Side supports keep a lift from falling sideways. Each is an arm that stands upright for storage and swings outward through 104 degrees. Sizes are from its pivot, with the arm upright.

1. The pivot runs in a sleeve, 18 mm outside and 55.5 mm long, between lugs 57 mm apart.
2. A fixed 12 mm rod, 28.5 mm outward and 36.5 mm below the pivot, must stop the arm in both end positions.
3. A brace holds it through two lugs on its inner face, 137 to 193 mm up.
4. A foot on a 38 x 64 mm post is attached to its outer face. The foot's far edge is 661 mm from the pivot.
5. The foot takes 1.5 kN, 2.25 kN in the proof test.
6. Outdoor use, 3,000 a year.

Beyond the brace the arm is a plain cantilever: 1.5 kN x (661 - 193) mm = 702 N·m. Square tube of 45 x 45 x 3 mm in S355 works at about 111 MPa there, and 167 MPa in the proof test. It leaves 6 mm to the lug on each side.

The tube runs from 44 mm below the pivot to 655 mm above it. The lower end is a heel. With the arm upright it bears on the stop rod 36.5 mm below the pivot, so the heel has to reach past that level. Swung out, the arm's own underside lands on the same rod. The upper end finishes flush with the foot's post.

An 18.2 mm hole through both walls takes the pivot sleeve, which is welded in and spreads the bolt's load. The tube is sawn square and drilled, and powder coated with its lugs and foot.

CAD program (CadQuery, mm):

```python
"""Stabilizer."""

import cadquery as cq

TUBE_WALL = 3
TUBE_CORNER = 1.5
SLEEVE_HOLE = 18.2
STAB_TUBE = 45
STAB_L = 655
STAB_HEEL = 44

start = -STAB_HEEL
end = STAB_L
wall = TUBE_WALL
corner = TUBE_CORNER * wall
bore = STAB_TUBE - 2 * wall

inside = (
    cq.Workplane("XY", origin=(0, 0, start))
    .rect(bore, bore)
    .extrude(end - start)
    .edges("|Z")
    .fillet(corner - wall)
)
sleeve_hole = cq.Workplane("YZ").circle(SLEEVE_HOLE / 2).extrude(STAB_TUBE, both=True)

result = (
    cq.Workplane("XY", origin=(0, 0, start))
    .rect(STAB_TUBE, STAB_TUBE)
    .extrude(end - start)
    .edges("|Z")
    .fillet(corner)
    .cut(inside)
    .cut(sleeve_hole)
)
```
